A plastic slipper lifts the lower run of a drive chain, and this part carries the slipper. Distances are from the vehicle's middle plane, across the chain.

- Slipper: 46 mm wide, with its middle at 258 mm for half of the chains and at 328 for the others.
- It is raised by two upright M10 screws, at 198 and 381 mm, which hang from the frame and are turned from above. Travel is up to 46 mm.
- Two frame rails, at 215 to 220 and 405.5 to 413.5 mm, guide it fore and aft in slots that will be cut to suit.
- The hull's wall begins at 418 mm.
- When the lower run is the taut one, the chain presses on the slipper with up to 12.5 kN, 33 degrees from straight down, fore or aft.
- Wet, with chain oil and grit. Eight a vehicle, 320 a year.

It is a beam: upright on two screws 183 mm apart, and lengthwise between the rails. With the slipper at 328 mm, 12.5 kN bend it with about 350 N m upright and 280 lengthwise, together 450. A round 22 mm bar then sees 430 MPa. Plain structural steel would yield, so I take heat-treated 42CrMo4, good for about 750.

Bright bar is already round and to size. It is only faced to 229 mm, cross-drilled and tapped, then coated with zinc flake against the wet.

The M10 threads go right through the bar, 14 and 197 mm from its inner end. They have 22 mm of engagement for the 7.5 kN that the outer screw takes. Bending is small at the screws, so the holes don't weaken the beam where it matters.

The outer end stops at 413 mm, inside the rail's face and clear of the hull. One bar suits both slipper positions.

CAD program (OpenSCAD, mm):

```openscad
// Tensioner bar, along z from its inner end, which lies 184 mm from the vehicle's middle plane; x points up.

$fn = 96;

EDGE = 0.5;  // chamfer on turned edges
HULL_WALL = 6.5;
WELL_Y = 425;
GASKET_T = 5;
OUTER_Y = WELL_Y - HULL_WALL - GASKET_T;

SLIPPER_BAR_D = 22;
SLIPPER_BAR_Y = 184;
JACK_YS = [198, 381];
JACK_D = 10;
SLIPPER_BAR_L = OUTER_Y - 0.5 - SLIPPER_BAR_Y;

// A bar turned about z, with each outer edge chamfered.
module turn(d, long) {
    r = d / 2;
    rotate_extrude()
        polygon([
            [0, 0],
            [r - EDGE, 0],
            [r, EDGE],
            [r, long - EDGE],
            [r - EDGE, long],
            [0, long]
        ]);
}

// Holes across the bar, along x, at each jack.
module jack_holes() {
    for (y = JACK_YS)
        translate([0, 0, y - SLIPPER_BAR_Y])
            rotate([0, 90, 0])
                cylinder(d = JACK_D, h = SLIPPER_BAR_D + 2, center = true);
}

difference() {
    turn(SLIPPER_BAR_D, SLIPPER_BAR_L);
    jack_holes();
}
```
